Inside the rear of a small two-phase motor, this part joins four flying leads to four coil ends at up to 0.5 A and 24 V, and it gives each a place to be soldered. It lies on the rim of an eight-sided former, 12.7 mm across flats outside and 11.5 mm inside, round a fixed 7.8 mm hub, with 0.9 mm of height up to the cover's rim and 0.3 mm more inside that rim for the solder joints; the leads come in from −x and need the 90° sector about that direction open, and their stripped cores are 0.38 mm thick. The coil ends, 0.147 mm wire, rise on the +x half, from below like the leads; 3,000 are needed a year for dry indoor use.

Soldering thin wire to stranded leads in mid-air would leave loose joints beside a coil, so the joints go on a routed FR4 board. It is 0.8 mm thick, to fit the 0.9 mm height.

The outline follows the former at 12.7 mm across flats. An 8 mm hole clears the hub by 0.1 mm, and the −x quarter is cut away for the leads, which makes a C.

Four 0.6 mm holes take the lead cores, on a 5.6 mm radius at ±67.5° and ±112.5°. Those are corners of the octagon, where the ring is widest, and 0.88 mm remains to the edge. Four 0.5 mm holes for the coil ends lie on a 5.4 mm radius at ±22.5° and ±45°. All eight fall inside the former's rim, so a wire can rise straight from below.

A bare board would hold the wires but join no lead to its coil end, so the face away from the coils carries copper, 0.035 mm thick: a 1 mm pad round each lead hole, a 0.9 mm pad round each coil end's hole, and four tracks 0.3 mm wide. The pads at ±45° are cut off straight 0.35 mm outside the hole's centre, where the cover's rim begins: under it only 0.1 mm is free, too little for solder. On either side of the x-axis one track runs along a 5.4 mm radius from the lead at 67.5° to the coil end at 45°. The other joins 112.5° to 22.5° along a 4.5 mm radius, 0.3 mm clear of the pads that it passes and 0.35 mm from the edge of the 8 mm hole.

The model, in build123d:

```python
"""Terminal board."""

from math import cos, radians, sin
from build123d import *

FRAME = 14
POLES = 8
HALF_POLE = 180 / POLES
BORE = 7.7
POCKET = 13  # between opposite posts: room for the coil formers
PLAY = 0.3  # across a moulding in its room
FORMER, FORMER_BORE = POCKET - PLAY, BORE + PLAY
BOARD_T = 0.8
LEAD_SIDE = 135  # board and rear former are open beyond this angle, each way
LEAD_PAD_R, LEAD_HOLE, LEAD_PADS = 5.6, 0.6, {"A+": 67.5, "A-": -112.5, "B+": 112.5, "B-": -67.5}
TAIL_PAD_R, TAIL_HOLE, TAIL_PADS = 5.4, 0.5, {"A+": 45, "A-": -22.5, "B+": 22.5, "B-": -45}
LEAD_PAD_D, TAIL_PAD_D, COPPER_T = 1, 0.9, 0.035
TRACK_W, TRACK_R = 0.3, 4.5  # the two longer tracks pass inside the pads
WALL = 0.6  # of the former, and of the cover's rim


def polar(r, angle):
    return r * cos(radians(angle)), r * sin(radians(angle))


def octagon(flats):
    with BuildSketch() as outline:
        RegularPolygon(flats / 2, POLES, major_radius=False, rotation=HALF_POLE)
    return outline.sketch


def lead_side():
    """The quarter of the motor through which the leads leave."""
    with BuildSketch() as quarter:
        Rectangle(FRAME, FRAME, rotation=LEAD_SIDE, align=Align.MIN)
    return quarter.sketch


def track(radius, lead, tail):
    """A track round the hub, from the angle of a lead to that of its coil end, and out to both pads."""
    with BuildSketch() as copper:
        Circle(radius + TRACK_W / 2)
        Polygon((0, 0), *[polar(FRAME, angle) for angle in sorted((lead, tail))], align=None, mode=Mode.INTERSECT)
        for r, angle in ((LEAD_PAD_R, lead), (TAIL_PAD_R, tail)):
            Rectangle(r, TRACK_W, rotation=angle, align=(Align.MIN, Align.CENTER))
        Circle(radius - TRACK_W / 2, mode=Mode.SUBTRACT)
    return copper.sketch


with BuildPart() as board:
    with BuildSketch():
        add(octagon(FORMER))
        Circle(FORMER_BORE / 2, mode=Mode.SUBTRACT)
        add(lead_side(), mode=Mode.SUBTRACT)
        for r, hole, pads in ((LEAD_PAD_R, LEAD_HOLE, LEAD_PADS), (TAIL_PAD_R, TAIL_HOLE, TAIL_PADS)):
            with Locations(*[polar(r, angle) for angle in pads.values()]):
                Circle(hole / 2, mode=Mode.SUBTRACT)
    extrude(amount=BOARD_T)
    with BuildSketch(Plane.XY.offset(BOARD_T)):  # copper, on the face away from the coils
        for name, lead in LEAD_PADS.items():
            add(track(TAIL_PAD_R if abs(lead) < 90 else TRACK_R, lead, TAIL_PADS[name]))
        for r, pad, hole, pads in ((LEAD_PAD_R, LEAD_PAD_D, LEAD_HOLE, LEAD_PADS), (TAIL_PAD_R, TAIL_PAD_D, TAIL_HOLE, TAIL_PADS)):
            with Locations(*[polar(r, angle) for angle in pads.values()]):
                Circle(pad / 2)
                Circle(hole / 2, mode=Mode.SUBTRACT)
        with PolarLocations(FORMER / 2 - WALL, POLES):  # under the cover's rim there is no room for solder
            Rectangle(WALL, FRAME, align=(Align.MIN, Align.CENTER), mode=Mode.SUBTRACT)
    extrude(amount=COPPER_T)

result = board.part
```
